When a turbopump brakes, its controller burns the returned energy in a flat resistor. We need the part that takes up this heat and passes it to the cooling air; 1,500 a year.

Datum: centre of the resistor's mounting face; x forward, y up, z away from the resistor, in mm.

- Resistor: base 110 (x) × 80 (y), with the male M3 ends of four spacers on 98 × 68. They reach 5 beyond the face and also carry this part.
- Heat: 8.2 ohm at 54 V during braking, nothing otherwise.
- Air: up to 40 °C, drawn towards −x by an 80 mm fan centred at y −4, z 22.5, with its inner face at x −70.5. The fan moves about 30 m³/h.
- Room: x −62 to 58, y ±45, z up to 37. Wiring and a mains board lie beyond.

Braking puts 54²/8.2 = 356 W into this part, but only for a time, so it needs mass to store heat as well as fins to shed it.

An extruded comb of 6063-T6 aluminium gives both. Its 6 mm base covers the resistor's whole 110 × 80 mm face. The comb weighs about 0.33 kg and stores 0.33 × 900 = 300 J/K, so it warms by about 1.2 K/s before the air takes anything. The peak is estimated near 100 °C, still to be tested.

Ten fins, 2.5 mm thick and 25 mm high, add 10 × 2 × 25 × 110 mm² = 0.055 m². They run along x, so the fan draws air straight through the gaps. Each gap is 6 mm wide, about a quarter of its depth, which an extrusion die can bear.

The bar is sawn to length and tapped M3 right through the base. The threads fall midway between fins, where the 1 mm root radii leave 4 mm of flat. The spacer ends fill 5 of the 6 mm.

The part in build123d (millimetres):

```python
"""Brake sink, drawn half a turn about x from the brief's datum: the resistor's face is at z 0 and the fins point to -z."""

from build123d import *

SHEET = 1.5
M3 = 3
SPINE = 6
RESISTOR_SIZE = (110, 80, 15)
RESISTOR_PITCH = (98, 68)
BRAKE_FINS, BRAKE_FIN, BRAKE_FIN_PITCH = 10, (2.5, 25), 8.5
UNDER = (Align.CENTER, Align.CENTER, Align.MAX)


def pattern(place, dx, dy):
    return [place * Pos(x, y) for x in sorted({-dx / 2, dx / 2}) for y in sorted({-dy / 2, dy / 2})]


def holes(places, d, depth=SHEET):
    with Locations(*places):
        Cylinder(d / 2, depth, align=UNDER, mode=Mode.SUBTRACT)


def comb_section():
    with BuildSketch() as section:
        Rectangle(RESISTOR_SIZE[1], SPINE, align=(Align.CENTER, Align.MAX))
        with Locations((0, -SPINE)), GridLocations(BRAKE_FIN_PITCH, 0, BRAKE_FINS, 1):
            Rectangle(*BRAKE_FIN, align=(Align.CENTER, Align.MAX))
        fillet(section.vertices().group_by(Axis.Y)[0], 1)
        fillet(section.vertices().group_by(Axis.Y)[-2].sort_by(Axis.X)[2:-2], 1)
    return section.sketch


with BuildPart() as sink:
    extrude(Plane.YZ * comb_section(), RESISTOR_SIZE[0] / 2, both=True)
    holes(pattern(Pos(), *RESISTOR_PITCH), M3, SPINE)

result = sink.part
```
